Design the iron core that carries the field of a four-pole, 300 Hz motor, 0.89 mWb per pole, round a rotor 31.5 mm across and 90 mm long. It is shrunk into an aluminium seat of 57 mm H6, and a 4 mm pin enters it radially, 36.5 mm from mid-length toward the drive end, to stop it turning if the fit loosens. The winding needs 24 equal slots, each for 36 wires of 0.67 mm that are drawn in from the bore, with a 0.15 mm liner; 3,000 cores are needed a year.

At 300 Hz solid iron would overheat from eddy currents, so the core is a stack of 0.35 mm sheets, about 257 of them, stamped and bonded. The outside is ground to 57.09 mm for a fit 0.06 to 0.10 tight. The bore is 32 mm, a 0.25 mm air gap, and is ground last, in the housing.

Half the pole flux runs through the yoke: 3.5 mm over 90 mm of stack gives about 1.4 T. The teeth have parallel sides 1.8 mm apart and peak at about 1.4 T. The slots between them widen outward to a radius of 25 mm. Their area is about 30 mm², of which the copper takes 12.7.

Each mouth is 1.5 mm wide, enough for two wires side by side. The pin hole goes 2 mm into the yoke, over a tooth, where there is iron behind it.

The part in CadQuery (millimetres):

```python
"""Stator core."""

from math import cos, radians, tan
import cadquery as cq

BORE = 57
PLATE_X = 38.5
CORE_PIN_AT = (PLATE_X, 0)
CORE_PIN_D = 4
CORE_PIN_Z = BORE / 2 - 2  # its tip, in the yoke over a tooth
CORE_D = BORE + 0.09
CORE_BORE = 32
CORE_L = 90
SLOTS, TOOTH, SLOT_IN, SLOT_OUT, SLOT_R, MOUTH = 24, 1.8, 16.6, 25, 0.9, 1.5  # teeth and yoke carry 1.4 T under load
STATOR_X = 2  # the core sits this far toward the drive end


def slot_width(r):
    half = radians(180 / SLOTS)
    return 2 * r * tan(half) - TOOTH / cos(half)


def slot():
    """A half-closed slot between parallel teeth, with its mouth into the bore."""
    flank = [(r, slot_width(r) / 2) for r in (SLOT_OUT, SLOT_IN)]
    outline = [*flank, *[(r, -y) for r, y in reversed(flank)]]
    return (
        cq.Sketch()
        .polygon([*outline, outline[0]])
        .vertices(">X")
        .fillet(SLOT_R)
        .reset()
        .push([(CORE_BORE / 2, 0)])
        .rect(TOOTH, MOUTH)
        .reset()
        .clean()
    )


def core_stack():
    """Laminated stack with parallel teeth and half-closed slots."""
    slots = (
        cq.Workplane("XY")
        .polarArray(0, 180 / SLOTS, 360, SLOTS)
        .placeSketch(slot())
        .extrude(CORE_L / 2, both=True)
    )
    return (
        cq.Workplane("XY")
        .circle(CORE_D / 2)
        .circle(CORE_BORE / 2)
        .extrude(CORE_L / 2, both=True)
        .cut(slots)
    )


stack = core_stack()
core = (
    stack.copyWorkplane(cq.Workplane("ZX", origin=(0, CORE_D / 2, CORE_PIN_AT[0] - STATOR_X)))
    .circle(CORE_PIN_D / 2)
    .cutBlind(-(CORE_D / 2 - CORE_PIN_Z))
)

result = core
```
